We need the seal between the lid and the electronics tub of a robotic mower that is hosed down and left out all season.

The tub has a groove 6.2 mm wide and 3.8 deep. The lid's flat flange closes it and stops on the tub's rim. Seen from above, with x from the centre line and y toward the tail, the groove's middle runs through x ±54, y −320; ±81, −288; ±106, −40; ±106, 55; and ±55, 108, with corners of 14 mm radius.

Twelve self-tapping screws, spread round the rim, pull the lid down. None should need more than 200 N for the seal. Owners' workshops will open the lid now and then, so the seal must spring back and stay in place while the lid goes on. Yearly need: 40,000.

A jet will find any joint, so the seal is one endless ring, pressed in silicone, which keeps its spring outdoors.

A round cord 5 mm thick is squeezed to the groove's 3.8, or 24 %. Its section of 19.6 mm² fills 83 % of the groove's 23.6, so the rubber has somewhere to go and the lid still lands on the rim.

The ring is about 1.1 m long. At 40 Shore A I estimate 150 N for each of the twelve screws, still to be tested; a harder grade would use up the margin to 200.

The ring follows the groove's line but lies 0.6 mm inside its middle. That puts the cord against the inner wall, which holds the ring in shape while the lid is lowered and leaves the free room on the outside.

The part in CadQuery (millimetres):

```python
"""Rim seal. 40 Shore A: squeezed by a quarter, it asks about 150 N of each screw."""

import cadquery as cq

RIM = [(54, -320), (81, -288), (106, -40), (106, 55), (55, 108)]  # left half of the groove's middle line
RIM_R = 14
SEAL_D = 5
GROOVE_W = 6.2


def whole(half):
    """A symmetric outline from its left half."""
    return [*half, *((-x, y) for x, y in reversed(half))]


def contour(corners, r, grow=0):
    """A polygon with corners of radius r, grown outward all round."""
    outline = cq.Wire.makePolygon(corners, close=True)
    return outline.fillet2D(r, outline.Vertices()).offset2D(grow)[0]


def cord(corners, r, d, grow=0):
    """An endless round seal along a contour."""
    path = contour(corners, r, grow)
    start = cq.Plane(origin=path.startPoint(), xDir=(0, 0, 1), normal=path.tangentAt(0))
    return cq.Workplane(start).circle(d / 2).sweep(path)


result = cord(whole(RIM), RIM_R, SEAL_D, (SEAL_D - GROOVE_W) / 2)
```
